One of three sound keys on a toy robot's chest sits to the left of the middle, where the chest slopes away at about 19°. Datum: the axis of the switch dome under it, z 0 at the dome's top, x outward, y up (mm).

- Chest: a four-sided opening, 0.2 outside the lines joining (-3, -5.8), (4.3, -0.6), (2.7, 5.6) and (-4, 0.8). The wall's rear face is at z 1, its outer face at about z 7.2 on the datum axis, and the button must not fall out through it.
- Dome: silicone, 3.2 across at its top, on a base 7 square. It closes after 0.6 of travel and must not be crushed.
- Circuit board: its face is at z -4.5, free to bear on outside the dome's base.
- Neighbour: a rib of the shoulder's bearing stands at x 4.9 at its thin end, and its draft brings it to x 4.75 beside this button's rear edge.
- A hard press may reach 67 N.
- Accent colour without paint; 100,000 a year.

A hard thumb would crush a silicone dome, so the button needs a stop of its own. Two legs, 1.8 mm thick, hang from its flange beside the dome's base and end 1 mm above the board. The dome closes at 0.6 mm, gives a little more, and then the legs carry the load: 67 / 4.3 = 16 MPa if they share it. Both stand on the inner side, so a hard press in the middle or on the outer edge tilts the cap until the opening holds it, and squeezes the dome further; that is worth trying by hand.

The cap fills the opening with 0.2 mm of play, and its face slopes by 19° to follow the chest. A flange 1 mm thick catches behind the wall. It is cut off at x 4.3, which leaves 0.45 mm to the bearing's rib.

I mould it in coloured ABS. The cap is hollow, with walls of about 1 mm, so that it doesn't sink, and a 2 mm stem in its middle presses the dome. The stem is twice as thick as the face it meets, so a faint sink mark may show there; if it does, the stem must become a cross of 0.6 mm ribs. The mould parts under the flange, which also takes the gate, out of sight.

The model, in build123d:

```python
"""Left button."""

import math
from build123d import *

DRAFT = 1  # degrees on the legs
CORE_DRAFT = 0.6  # degrees on the cap and its stem
SKIRT = 0.5  # bodies run this far past the parting
CAGE_X = 20.9
SIDE_BUTTON_AT, SIDE_BUTTON_TOP, SIDE_BUTTON_SLOPE = (16, 47.6), 9.3, 19
SIDE_BUTTON = ((-3, -5.8), (4.3, -0.6), (2.7, 5.6), (-4, 0.8))
BUTTON_LEG_D = 1.8
SIDE_BUTTON_LEGS = ((-3.1, -5.7), (-4.7, 0.8))
BUTTON_FLANGE = 1
BUTTON_WALL = 1.2
BUTTON_STEM_D = 2.4
BUTTON_TRAVEL = 1
DOME_H = 4.5


def slope(degrees):
    return math.tan(math.radians(degrees))


def grown(points, by):
    """A polygon with every side moved outward."""
    way = math.copysign(1, sum(p[0] * q[1] - q[0] * p[1] for p, q in zip(points, (*points[1:], points[0]))))
    out = []
    for before, p, after in zip((points[-1], *points), points, (*points[1:], points[0])):
        u, v = (Vector(p) - Vector(before)).normalized(), (Vector(after) - Vector(p)).normalized()
        corner = Vector(p) + Vector(u.Y + v.Y, -u.X - v.X) * (way * by / (1 + u.dot(v)))
        out.append((corner.X, corner.Y))
    return tuple(out)


def box(x0, x1, y0, y1):
    return ((x0, y0), (x1, y0), (x1, y1), (x0, y1))


def outline(points, radius=0, z=0):
    """A polygon at height z, its corners rounded as far as its sides allow."""
    edges, ends = [], []
    for before, p, after in zip((points[-1], *points), points, (*points[1:], points[0])):
        p = Vector(*p, z)
        u, v = Vector(*before, z) - p, Vector(*after, z) - p
        half = math.radians(u.get_angle(v)) / 2
        leg = min(radius / math.tan(half), 0.45 * u.length, 0.45 * v.length)
        u, v = u.normalized(), v.normalized()
        ends.append((p + u * leg, p + (u + v).normalized() * (leg / math.cos(half) - leg * math.tan(half)), p + v * leg))
    for (start, mid, end), after in zip(ends, ends[1:] + ends[:1]):
        if radius:
            edges.append(Edge.make_three_point_arc(start, mid, end))
        edges.append(Edge.make_line(end, after[0]))
    return Wire(edges)


def prism(points, z0, z1, draft=DRAFT, radius=0):
    """A polygon drawn from z0 to z1 that narrows by `draft` on the way (widens, if negative)."""
    if not draft:
        return Solid.extrude(Face(outline(points, radius, z0)), (0, 0, z1 - z0))
    return Solid.make_loft([outline(points, radius, z0), outline(grown(points, -abs(z1 - z0) * slope(draft)), radius, z1)], ruled=True)


def cone(x, y, d, z0, z1, draft=0):
    """A round post of diameter d at z0 that narrows by `draft` toward z1 (widens, if negative)."""
    plane = Plane((x, y, z0), z_dir=(0, 0, z1 - z0))
    if not draft:
        return Solid.make_cylinder(d / 2, abs(z1 - z0), plane)
    return Solid.make_cone(d / 2, d / 2 - abs(z1 - z0) * slope(draft), abs(z1 - z0), plane)


def parting(z=0):
    """All that lies under the parting plane."""
    return prism(box(-70, 70, -70, 100), z - 30, z, 0)


def button_legs(places):
    return [cone(x, y, BUTTON_LEG_D, BUTTON_FLANGE / 2, BUTTON_TRAVEL - DOME_H, DRAFT) for x, y in places]


def side_button_cap(by=0):
    """The four-sided cap, whose face follows the chest."""
    cap = prism(grown(SIDE_BUTTON, -by), -SKIRT, 12, CORE_DRAFT, 0.8)
    return cap.split(Plane((0, 0, SIDE_BUTTON_TOP - by), z_dir=(slope(SIDE_BUTTON_SLOPE), 0.08, 1)), Keep.BOTTOM)


def side_button(*mirrors):
    with BuildPart() as button:
        add(side_button_cap())
        chamfer(button.faces().sort_by(Axis.Z)[-1].edges(), 0.4)
        add(prism(grown(SIDE_BUTTON, BUTTON_WALL), 0, BUTTON_FLANGE, 0, 2) & prism(box(-8, CAGE_X - SIDE_BUTTON_AT[0] - 0.6, -8, 8), 0, BUTTON_FLANGE, 0))  # flange
        add(side_button_cap(BUTTON_WALL - 0.2), mode=Mode.SUBTRACT)
        add(parting(), mode=Mode.SUBTRACT)
        add(cone(0, 0, BUTTON_STEM_D - 0.4, 0, SIDE_BUTTON_TOP - 0.5, -CORE_DRAFT))
        add(button_legs(SIDE_BUTTON_LEGS))
        for plane in mirrors:
            mirror(about=plane, mode=Mode.REPLACE)
    return button.part


result = side_button()
```
